Hall switches that read a motor's rotor position sit close behind a small generator, whose coils and magnet would disturb them. A screen is needed between the two. Its front face is the datum; angles are taken about the shaft.

- Supports: four M4 standoffs, 7 mm across flats, at 45, 135, 225 and 315° on a 92 mm circle. The same kind of standoff screws down on the screen from behind.
- A 41 mm ring magnet on the shaft starts 3.5 mm behind the datum. It is already in place when the screen is fitted over it, and turns at 3,000 rpm.
- Casting bosses at 0, 90, 180 and 270° reach in to radius 46.
- Generator leads pass outside the screen at radius 50, at 200°.
- Closed, warm, occasionally damp space. 3,000 a year.

Low-carbon steel draws stray flux into itself, so the screen is a flat disc of DC01, 2 mm thick, zinc plated against damp. That leaves 1.5 mm to the ring magnet behind it.

The bore is 43 mm. It slips over the 41 mm magnet with 1 mm all round and otherwise covers as much as it can.

Outside, the disc is 86 mm across, 3 mm clear of the casting's bosses and 7 mm inside the leads. The standoffs lie further out, at radius 46, so four rounded lugs of 5.5 mm radius reach them between the bosses. Each lug gives a standoff's hexagon its full seat round a 4.5 mm hole.

The outline is flat, with no bends. At 3,000 a year it is cut by laser, with no tool to pay for, then tumbled to take off the burrs.

CAD program (FreeCAD, mm):

```python
"""Magnetic shield."""

import math
import FreeCAD as App
import Part
from FreeCAD import Vector

CLEAR = {2.5: 2.9, 3: 3.4, 4: 4.5, 6: 6.6}
POST_PCD = 92
POST_ANGLE = 45
DISC_D = 86
DISC_T = 2
SCREEN_BORE = 43
LUG_R = 5.5
LUG_FILLET = 2


def polar(radius, angle):
    """A point in the XY plane, with the angle in radians."""
    return Vector(radius * math.cos(angle), radius * math.sin(angle), 0)


def lugged_disc(bore):
    """A disc with four lugs, for the standoffs."""
    disc_r = DISC_D / 2
    post_r = POST_PCD / 2

    # Fillet centre beside a lug on +X, tangent to the disc and the lug
    to_disc = disc_r + LUG_FILLET
    to_lug = LUG_R + LUG_FILLET
    a = math.acos((to_disc**2 + post_r**2 - to_lug**2) / (2 * to_disc * post_r))
    lug = Vector(post_r, 0, 0)
    centre = polar(to_disc, a)

    on_disc = polar(disc_r, a)
    on_lug = lug + (centre - lug) * (LUG_R / to_lug)
    inward = (on_disc - centre) + (on_lug - centre)
    inward.normalize()
    middle = centre + inward * LUG_FILLET

    def below(p):
        return Vector(p.x, -p.y, 0)

    # One lug and the rim up to the next one
    quarter = [
        Part.Arc(below(on_disc), below(middle), below(on_lug)).toShape(),
        Part.Arc(below(on_lug), Vector(post_r + LUG_R, 0, 0), on_lug).toShape(),
        Part.Arc(on_lug, middle, on_disc).toShape(),
        Part.Arc(on_disc, polar(disc_r, math.pi / 4), polar(disc_r, math.pi / 2 - a)).toShape(),
    ]
    edges = []
    for i in range(4):
        for edge in quarter:
            edges.append(edge.rotated(Vector(0, 0, 0), Vector(0, 0, 1), POST_ANGLE + 90 * i))
    disc = Part.Face(Part.Wire(edges)).extrude(Vector(0, 0, DISC_T))

    holes = [Part.makeCylinder(bore / 2, DISC_T + 2, Vector(0, 0, -1))]
    for i in range(4):
        p = polar(post_r, math.radians(POST_ANGLE + 90 * i))
        holes.append(Part.makeCylinder(CLEAR[4] / 2, DISC_T + 2, p - Vector(0, 0, 1)))
    return disc.cut(holes)


screen = lugged_disc(SCREEN_BORE)

result = screen
Part.show(result)
```
